This gear turns a wheel fork of a 1.3 t carrier and also sits in the load path between fork and slewing ring.

Datum: the fork disc's top face and the steering axis.
1. Below: the fork disc, through which six M10 screws come up on a 90 mm circle.
2. Above: the slewing ring's inner race, bore 50 H7, threaded for those screws.
3. Beside: a 20-tooth pinion, module 2, 20 degrees, 120 mm from the axis. Its teeth run from 1 to 25 mm above the datum face. The ratio is 5:1.
4. A motor cable with a 32 mm plug passes through the middle.
5. Steering torque is 150 N m, 300 N m at peak, through ±100 degrees. The wheel load is up to 6.6 kN.
6. Grease, some grit; 40 a year.

A 5:1 ratio with the 20-tooth pinion gives 100 teeth of module 2, and the pitch radii of 100 and 20 mm add up to the 120 mm centre distance.

The body is 20 mm thick, so 19 mm of it meshes. At 300 N m the tooth force is 3 kN, and bending is 3,000 / (19 x 2 x 0.45) = 175 MPa, which suits C45. The blank is turned, the teeth are hobbed and then induction-hardened against grit. Each tooth is cut 0.12 mm thin for backlash.

The screws have clearance in their 11 mm holes and can't centre the gear. A spigot does: 49.97 mm across and 5 mm high, it enters the ring's bore and holds the centre distance. A 1 mm chamfer leads it in. The 40 mm bore passes the plug with 4 mm all round.

CAD program (CadQuery, mm):

```python
"""Steering gear."""

import math
import cadquery as cq


def sin(degrees):
    return math.sin(math.radians(degrees))


def cos(degrees):
    return math.cos(math.radians(degrees))


def polar(radius, *angles):
    return [(radius * cos(a), radius * sin(a)) for a in angles]


def ring_of(pcd, count, start=0):
    return polar(pcd / 2, *(start + k * 360 / count for k in range(count)))


CLEAR = {3: 3.4, 4: 4.5, 5: 5.5, 6: 6.6, 8: 9, 10: 11, 12: 13.5, 16: 17.5}  # ISO 273 medium
MODULE = 2
GEAR_TEETH = 100
GEAR_W = 20
BACKLASH = 0.12
RING_INNER = ring_of(90, 6, 30)
RING_BORE = 50
SPIGOT_H = 5
GEAR_BORE = 40
SLIP = 0.03


def teeth(count):
    """The outline of a spur gear of 20 degrees, with a tooth on +x."""
    pitch = MODULE * count / 2
    base, tip, root = pitch * cos(20), pitch + MODULE, pitch - 1.25 * MODULE
    low = max(base, root)

    def unroll(r):
        a = math.acos(base / r)
        return math.degrees(math.tan(a) - a)

    def half(r):
        return math.degrees((math.pi * MODULE / 2 - BACKLASH) / 2 / pitch) + unroll(pitch) - unroll(max(r, base))

    def at(r, side, turn):
        return polar(r, turn + side * half(r))[0]

    outline = cq.Workplane("XY").moveTo(*at(root, -1, 0))
    for k in range(count):
        turn = k * 360 / count
        if k > 0:
            outline = outline.lineTo(*at(root, -1, turn))
        if low > root:
            outline = outline.lineTo(*at(low, -1, turn))
        outline = (
            outline.threePointArc(at((2 * low + tip) / 3, -1, turn), at(tip, -1, turn))
            .lineTo(*at(tip, 1, turn))
            .threePointArc(at((2 * low + tip) / 3, 1, turn), at(low, 1, turn))
        )
        if low > root:
            outline = outline.lineTo(*at(root, 1, turn))
    return outline.close()


def make_steering_gear():
    gear = teeth(GEAR_TEETH).pushPoints(RING_INNER).circle(CLEAR[10] / 2).extrude(GEAR_W)
    # The spigot centres the gear in the slewing ring's bore.
    spigot = (
        cq.Workplane("XY")
        .workplane(offset=GEAR_W)
        .circle((RING_BORE - SLIP) / 2)
        .extrude(SPIGOT_H)
        .edges(">Z")
        .chamfer(1)
    )
    return gear.union(spigot).faces(">Z").workplane(origin=(0, 0, 0)).hole(GEAR_BORE)


result = make_steering_gear()
```
